In a liquid hydrogen coupling, two sprung PTFE seals run on a 21.92 mm sliding shaft. This ring separates them and collects what leaks past the first. The housing bore is 31 mm, and its shoulder is the datum. The first seal's flange lies there, in a 29.5 mm recess. A threaded gland ring presses down from +6 mm. The second seal must sit under that face: 26 mm outside, 3 mm long, with a flange of 29.3 x 0.5 mm and lips that spread to 26.4 mm when free. Two drain pockets open into the housing bore from +0.8 to +2.8 mm, at unknown angles to the ring. The parts cool to 20 K, and the clamping must not slacken. The first seal can push with 240 N. Sixteen are made a year.

Stainless steel 316 is turned from bar, parted off and cross-drilled; the seal's bore is then ground and lapped.

The ring is 30.9 mm outside and 6 mm long. The second seal's flange lies in a recess only 0.4 mm deep, so it is squeezed by 0.1 mm before metal meets metal round it. The clamping force then runs through steel and doesn't depend on PTFE that shrinks in the cold. The 26 mm seat opens to 26.8 mm at 24°, wider than the free lips, so they enter without being nicked. It leaves 0.3 mm free in front of them.

Below the seat the bore is 22.6 mm, which keeps the ring 0.34 mm clear of the shaft. Four 1.2 mm holes lead leakage from there to a groove round the outside. The groove spans +0.8 to +2.4 mm and meets the drain pockets whichever way the ring is turned.

The part in CadQuery (millimetres):

```python
"""Lantern ring."""

import cadquery as cq

CUP_D = 26
CUP_L = 3
CUP_ROOM = 0.3
CUP_RECESS_D, CUP_RECESS = 29.5, 0.4  # round it the rings bear metal on metal, so the gland keeps its preload when cold
CUP_MOUTH_D, CUP_LEAD = 26.8, 0.9  # a lead-in of 24 degrees, wider than the free lip
GLAND_BORE = 31
LANTERN_D, LANTERN_L, LANTERN_BORE, LANTERN_WAIST_D, LANTERN_WAIST, LANTERN_Z, LANTERN_HOLE = GLAND_BORE - 0.1, 6, 22.6, 29.5, 1.6, 1.6, 1.2


def groove(d, root_d, z, width):
    """The corners of a groove about z, as they follow with rising z."""
    return [(d, z - width / 2), (root_d, z - width / 2), (root_d, z + width / 2), (d, z + width / 2)]


def seal_seat(face):
    """The corners of a sprung seal's seat under a face at that z, with rising z: bore, lead-in, recess for the flange."""
    recess = face - CUP_RECESS
    return [(CUP_D, face - CUP_L - CUP_ROOM), (CUP_D, recess - CUP_LEAD), (CUP_MOUTH_D, recess), (CUP_RECESS_D, recess), (CUP_RECESS_D, face)]


LANTERN_SEAT = seal_seat(LANTERN_L)
LANTERN = ([(LANTERN_D, 0), *groove(LANTERN_D, LANTERN_WAIST_D, LANTERN_Z, LANTERN_WAIST), (LANTERN_D, LANTERN_L)],
           [(LANTERN_BORE, 0), (LANTERN_BORE, LANTERN_SEAT[0][1]), *LANTERN_SEAT])


def half_section(profile):
    outside, inside = profile
    return cq.Workplane("XZ").polyline([(d / 2, z) for d, z in outside + inside[::-1]]).close()


def cross_hole(plane):
    """A drilling right across the ring, along the plane's normal."""
    return cq.Workplane(plane, origin=(0, 0, LANTERN_Z)).circle(LANTERN_HOLE / 2).extrude(LANTERN_D, both=True)


ring = (
    half_section(LANTERN)
    .revolve(360, (0, 0, 0), (0, 1, 0))
    .cut(cross_hole("YZ"))
    .cut(cross_hole("XZ"))
)

result = ring
```
